Where a 7 mm power lead leaves a small plastic housing on a servo motor, the gap has to be closed against water jets and oil mist. The housing comes down over the lead last, so its opening is an arch, open below: radius 4.7 mm about the lead, which runs 4.6 mm above the housing's rim, with flanks that spread by 4° toward the rim. Its front wall is 1.5 mm thick, and behind it is a wider arch of 5.4 mm radius, 2.2 mm long; under the rim lies a 1.3 mm gasket on the motor's frame, which runs on in front of the wall. Another part takes any pull on the lead, and each of the 100,000 motors a year has one such opening.

A plain round bush would leave two leaks at the foot of an open arch, so this one has the arch's own section with a flat foot. It is pressed in NBR, which stands oil, round a pin that forms the hole.

The groove that takes the wall has a radius of 4.9 mm, 0.2 mm more than the opening, and the hole is 6.9 mm for a 7 mm lead. The rubber between them is 1.45 mm thick and is squeezed to 1.2 mm, about 17 %. Its flanks spread by the same 4°, so the housing wedges it tight on its way down, and its foot stands 0.2 mm below the rim to press on the gasket.

A collar of 6 mm radius stands in front of the wall and reaches down to the frame, ahead of the gasket. A second one, 5.4 mm in radius and 1.8 mm long, lies behind the wall. Between them the grommet can't slip out along the lead.

The part in CadQuery (millimetres):

```python
"""Power grommet. A bush on the lead: its collar stands before the housing, whose wall comes down into its groove and squeezes it onto the lead and the gasket."""

import math
import cadquery as cq

GASKET_GAP = 1.3
HOUSING_W = 30
HOUSING_FRONT = -11.5
HOUSING_WALL = 1.5
LEAD_Z, LEAD_COLLAR_R, LEAD_COLLAR_L, LEAD_NOSE_R, LEAD_NOSE_L = 4.6, 6, 2.2, 5.6, 1.2
THROAT_R = 4.7
CRADLE_R = 5.4
CRADLE_L = 2.2
THROAT_LEAN = 4  # of the flanks of the housing's opening, which wedge the grommet
POWER_LEAD_D = 7


def tan(degrees):
    return math.tan(math.radians(degrees))


def polar(radius, degrees):
    """A point at that angle from +y toward +x."""
    return radius * math.sin(math.radians(degrees)), radius * math.cos(math.radians(degrees))


def arch(radius, centre, foot, y, lean=1.5):
    """An upright arch across y, which spreads by lean toward its foot."""
    x, z = polar(radius, 90 - lean)
    spread = x + (centre + z - foot) * tan(lean)
    return (
        cq.Workplane("XZ", origin=(0, y, 0))
        .moveTo(-x, centre + z)
        .lineTo(-spread, foot)
        .lineTo(spread, foot)
        .lineTo(x, centre + z)
        .threePointArc((0, centre + radius), (-x, centre + z))
        .close()
    )


GROMMET_SQUEEZE = 0.2

front, wall = HOUSING_FRONT - LEAD_COLLAR_L, HOUSING_FRONT + HOUSING_WALL

# XZ faces -y, so a negative extrusion runs back toward the housing
collar = (
    arch(LEAD_COLLAR_R, LEAD_Z, -GASKET_GAP, front + LEAD_NOSE_L)
    .extrude(-(LEAD_COLLAR_L + GROMMET_SQUEEZE - LEAD_NOSE_L))
    .faces("<Y").edges("not <Z").fillet(0.3)
)
nose = (
    arch(LEAD_NOSE_R, LEAD_Z, -GASKET_GAP, front)
    .extrude(-(LEAD_COLLAR_L + GROMMET_SQUEEZE))
    .faces("<Y").edges("not <Z").fillet(0.5)
)
foot_relief = (  # its foot stands before the gasket
    cq.Workplane("XY")
    .box(HOUSING_W, LEAD_COLLAR_L, GASKET_GAP, centered=(True, False, False))
    .translate((0, HOUSING_FRONT - 0.25, -GROMMET_SQUEEZE - GASKET_GAP))
)
throat = arch(THROAT_R + GROMMET_SQUEEZE, LEAD_Z, -GROMMET_SQUEEZE, HOUSING_FRONT, THROAT_LEAN).extrude(-(HOUSING_WALL + 1))
cradle = arch(CRADLE_R, LEAD_Z, -GROMMET_SQUEEZE, wall + 0.1).extrude(-(CRADLE_L - 0.4))
lead_hole = (
    cq.Workplane("XZ", origin=(0, front, LEAD_Z))
    .circle(POWER_LEAD_D / 2 - 0.05)
    .extrude(-(LEAD_COLLAR_L + HOUSING_WALL + CRADLE_L))
)

result = collar.union(nose).cut(foot_relief).union(throat).union(cradle).cut(lead_hole)
```
